- Job: close a small gear case and carry the motor that drives a robot vacuum's side brush.
- Datum: the output axis at the case's outer face; z up, x toward the intermediate gear.
- Case: its rim is at z 11.3. The gear room is the belt round two circles of radius 16, at x 0 and x 17.5, with a 2 mm wall. Bosses with 1.75 mm holes stand at x -19.3 and x 36.8.
- Intermediate gear's pin: 2 mm steel at x 17.5, ending at z 12.4. This end needs support against about 4 N.
- Motor: 24.4 mm can on the output axis, shaft down. Its face has a boss 6.4 across and 1.8 high, and two M3 threads 3.6 deep at y ±8.5. Torque is up to 0.01 N m, mass 51 g.
- Indoors, with grease inside.
- Quantity: 200,000 a year, two per robot.

Loads are small: 0.01 N m on threads 17 mm apart is 0.6 N a screw. A flat ABS moulding 2 mm thick is enough, and it needs no slides.

The outline follows the case's nominal wall, 0.1 mm inside it, with a round ear at each end for a tapping screw through a 2.5 mm hole.

The motor stands on the outside. A 6.5 mm hole centres its boss, which at 1.8 mm stays within the lid's thickness. Two 3.3 mm holes pass M3 x 5 screws from inside, and 3 mm of each reaches the motor's 3.6 mm threads.

The pin ends 1.1 mm above the lid's lower face. Its hole is 2.05 mm wide and 1.5 mm deep, with a chamfered mouth that finds the pin as the lid goes on. A low boss on top keeps material over the blind end.

CAD program (CadQuery, mm):

```python
"""Brush lid."""

import cadquery as cq

SIDES = (1, -1)  # toward +y and -y, for the motor's two screws
WALL = 2
DRAFT = 1
SMALL_CLEAR = 2.5
SMALL_BOSS = 4.6
THREAD_PLAY = 0.3
MOTOR_370 = dict(d=24.4, body=30.8, cap=3, shaft=2, shaft_l=10, boss=6.4, screws=8.5, thread=3, tabs=9, tab_l=4)
BRUSH_MODULE, BRUSH_SMALL_TEETH, BRUSH_BIG_TEETH = 0.5, 10, 60
CASE_H = 11.3
PIN_D = 2
PIN_BOSS = 4.6
BRUSH_STAGE = BRUSH_MODULE * (BRUSH_SMALL_TEETH + BRUSH_BIG_TEETH) / 2
BRUSH_ROOM = 16
BRUSH_EARS = [(-19.3, 0), (36.8, 0)]


def led_in(at, d, mouth, end, lead=0.3):
    """A seat with a chamfered mouth."""
    r = d / 2
    return (
        cq.Workplane("XZ", origin=(*at, 0))
        .polyline([(0, mouth), (r + lead, mouth), (r, mouth + lead), (r, end), (0, end)])
        .close()
        .revolve(360, (0, 0, 0), (0, 1, 0))
    )


room_d = 2 * (BRUSH_ROOM + WALL - 0.1)
motor_screws = [(0, side * MOTOR_370["screws"]) for side in SIDES]

lid = (
    cq.Workplane("XY", origin=(0, 0, CASE_H))
    .pushPoints([(BRUSH_STAGE / 2, 0)])
    .slot2D(BRUSH_STAGE + room_d, room_d)
    .extrude(WALL)
    .pushPoints(BRUSH_EARS)
    .circle((SMALL_BOSS + 0.4) / 2)
    .extrude(WALL)
    .pushPoints(BRUSH_EARS)
    .circle(SMALL_CLEAR / 2)
    .cutThruAll()
    .pushPoints([(0, 0)])
    .circle((MOTOR_370["boss"] + 0.1) / 2)
    .cutThruAll()
    .pushPoints(motor_screws)
    .circle((MOTOR_370["thread"] + THREAD_PLAY) / 2)
    .cutThruAll()
)

pin_boss = (
    cq.Workplane("XY", origin=(BRUSH_STAGE, 0, CASE_H + 1))
    .circle(PIN_BOSS / 2)
    .extrude(WALL - 1 + 0.8, taper=DRAFT)
)

result = lid.union(pin_boss).cut(led_in((BRUSH_STAGE, 0), PIN_D + 0.05, CASE_H, CASE_H + 1.5))
```
